Four of these hold the mounting plate of an electrical cabinet off the cabinet's 1.5 mm steel back wall, at the corners of a rectangle 316 mm wide and 395 mm high. The plate is 3 mm thick, weighs about 10 kg with its devices, and is put in from the front with one M6 x 10 button screw at each corner; screw ends stand up to 4 mm out of its back, and bolt heads stand 5.6 mm off the wall behind it. Between plate and wall, nothing else comes within 16 mm of a corner screw's axis, the cabinet is dry inside, and at 200 cabinets a year 800 pieces are needed.

The length comes from what lies between plate and wall. Screw ends and bolt heads can meet there, and 12 mm leaves at least 12 - 4 - 5.6 = 2.4 mm between them.

Each boss carries only about 10 x 9.81 / 4 = 25 N, so the thin wall matters more than the boss itself. A diameter of 19 mm spreads the load over a weld seam about 60 mm long and leaves 6.5 mm of metal round the thread. The screw passes 3 mm of plate and engages 10 - 3 = 7 mm of thread, more than its own diameter.

S235 bar welds readily to the sheet, and a lathe turns, drills and taps the piece from it. The M6 thread runs right through and both ends have the same 0.5 mm chamfer, so the welder cannot fit it the wrong way round. It is powder coated with the cabinet.

The part in build123d (millimetres):

```python
"""Plate boss."""

from build123d import *

STANDOFF_L = 12


def outline(points, plane=Plane.XY):
    """A closed sketch through (u, v) or (u, v, corner radius)."""
    with BuildSketch(plane) as sketch:
        Polygon(*[p[:2] for p in points], align=None)
        for u, v, radius in (p for p in points if len(p) == 3):
            fillet(sketch.vertices().sort_by_distance((u, v, 0))[0], radius)
    return sketch.sketch


def turned(points, mode=Mode.ADD):
    """Revolves an outline of (radius, z) about Z."""
    revolve(outline(points, Plane.XZ), Axis.Z, mode=mode)


def shaft(start, *steps, bore=0, edge=0.5):
    """Turns steps of (diameter, end) along Z, with both ends chamfered."""
    points, z = [], start
    for d, end in steps:
        points += [(d / 2, z), (d / 2, end)]
        z = end
    first, last = points[0][0], points[-1][0]
    turned([(bore / 2, start), (first - edge, start), (first, start + edge), *points[1:-1], (last, z - edge), (last - edge, z), (bore / 2, z)])


with BuildPart() as piece:
    shaft(0, (19, STANDOFF_L), bore=6)

result = piece.part
```
